The stem turns a handwheel's rotation into the stroke of a diaphragm valve. Heights are from its lower end, with the valve shut.

- Compressor below: T-slot 13.5 wide and 3 high, mouth 9 wide, top at 5. It pushes on the slot's floor and must turn freely.
- Bonnet, stainless steel: Tr14x3 thread from a flat roof at 20.5 to 41.7, both mouths chamfered to 15. The room under the roof is 21 across. The stem goes in from below.
- Wheel hub: sits at 42, 16 high, with a square hole of 8. An M5 screw, 12 long, clamps it through 3.2 of washers.
- Opening stroke 9 mm, ended by a stop that spares the T-slot.
- Push 1,500 N; 8 N m from the hand, which makes 3 kN at a stop.
- Greased, up to 90 °C; 3,000 a year.

A stainless stem would be liable to gall in the stainless bonnet, so this one is turned from brass bar.

The lower end is a button, 13 mm across and 2.7 mm thick, which leaves 0.3 mm of end play in the slot. An 8 mm neck passes the slot's mouth. Above it an 18 mm collar has its top at 11.5, exactly one stroke below the roof. There it stops the opening on a ring of 78 mm², or 38 MPa at 3 kN.

The thread starts after a run-out turned to its 10.5 mm core. The drive end is turned to 10 mm, so it passes through the bonnet's thread from below, and is then milled to a 7.92 mm square. With the M5 hole in it, the square sees about 90 MPa in shear at 8 N m, which drawn bar can bear.

The stem ends 0.3 mm below the top of the hub, so the screw clamps the hub and not the stem.

The model, in build123d:

```python
"""Stem. The collar ends the opening stroke on the bonnet's roof, so the button lifts only the diaphragm."""

import math
from build123d import *

EDGE_BREAK = 0.3
LAND_Z = 12
SEAT_DEPTH = 5.5
DIAPHRAGM_T = 4.5  # as clamped
NECK_TOP = 49.2
ROOF_H = 28
STEM_D, STEM_PITCH, STEM_CORE_D, TURNS = 14, 3, 10.5, 3
STROKE = TURNS * STEM_PITCH
RESERVE = 0.3  # the valve shuts on its weir; so much further on, the hub lands on the neck and saves the rubber
BUTTON_D, BUTTON_T, STEM_NECK_D, COLLAR_D, COLLAR_Z = 13, 2.7, 8, 18, 6
RUN_OUT, HUB_SEAT_D = 4.5, 12
SQUARE = 8
SQUARE_PLAY = 0.08
DRIVE_D = 10
DRIVE_LEAD = 1.2
SCREW_D, SCREW_PITCH, SCREW_TAP_DEPTH, SCREW_HOLE_DEPTH = 5, 0.8, 10, 12.5
THREAD_DEPTH, THREAD_LEAD = (STEM_D - STEM_CORE_D) / 2, (STEM_D - HUB_SEAT_D) / 2
SLOT_FLOOR = 13
INSERT_H = 16
CREST_Z = LAND_Z - SEAT_DEPTH
BONNET_Z = LAND_Z + DIAPHRAGM_T
COMPRESSOR_Z = CREST_Z + DIAPHRAGM_T
STEM_Z = COMPRESSOR_Z + SLOT_FLOOR
WHEEL_Z = BONNET_Z + NECK_TOP + RESERVE
COLLAR_TOP = BONNET_Z + ROOF_H - STROKE - STEM_Z
STEM_SHOULDER = WHEEL_Z - STEM_Z
STEM_TOP = STEM_SHOULDER + INSERT_H - 0.3  # ends short, so that the screw clamps the insert
UP = (Align.CENTER, Align.CENTER, Align.MIN)


def at_height(items, z):
    """The edges that lie flat at this height."""
    return ShapeList(e for e in items if all(abs((e @ t).Z - z) < 1e-4 for t in (0, 0.3, 0.6)))


def turned(points, mode=Mode.ADD):
    """Revolves a half section of (radius, z) points about z."""
    return revolve(Face(Wire.make_polygon([(r, 0, z) for r, z in points])), Axis.Z, mode=mode)


start = COLLAR_TOP + RUN_OUT
with BuildPart() as stem:
    with Locations((0, 0, STEM_SHOULDER)):
        Cylinder(DRIVE_D / 2, STEM_TOP - STEM_SHOULDER, align=UP)
        chamfer(at_height(stem.edges(), STEM_TOP), DRIVE_LEAD)
        Box(SQUARE - SQUARE_PLAY, SQUARE - SQUARE_PLAY, INSERT_H, align=UP, mode=Mode.INTERSECT)
    turned([(0, 0), (BUTTON_D / 2, 0), (BUTTON_D / 2, BUTTON_T), (STEM_NECK_D / 2, BUTTON_T), (STEM_NECK_D / 2, COLLAR_Z),
            (COLLAR_D / 2, COLLAR_Z), (COLLAR_D / 2, COLLAR_TOP), (STEM_CORE_D / 2, COLLAR_TOP), (STEM_CORE_D / 2, start),
            (STEM_D / 2, start + THREAD_DEPTH), (STEM_D / 2, STEM_SHOULDER - THREAD_LEAD), (HUB_SEAT_D / 2, STEM_SHOULDER),
            (0, STEM_SHOULDER)])
    chamfer(stem.edges().filter_by(GeomType.CIRCLE).filter_by(lambda e: math.isclose(e.radius, BUTTON_D / 2)), EDGE_BREAK)
    with Locations((0, 0, STEM_TOP)):
        CounterBoreHole((SCREW_D - SCREW_PITCH) / 2, SCREW_D / 2, SCREW_TAP_DEPTH, SCREW_HOLE_DEPTH)

result = stem.part
```
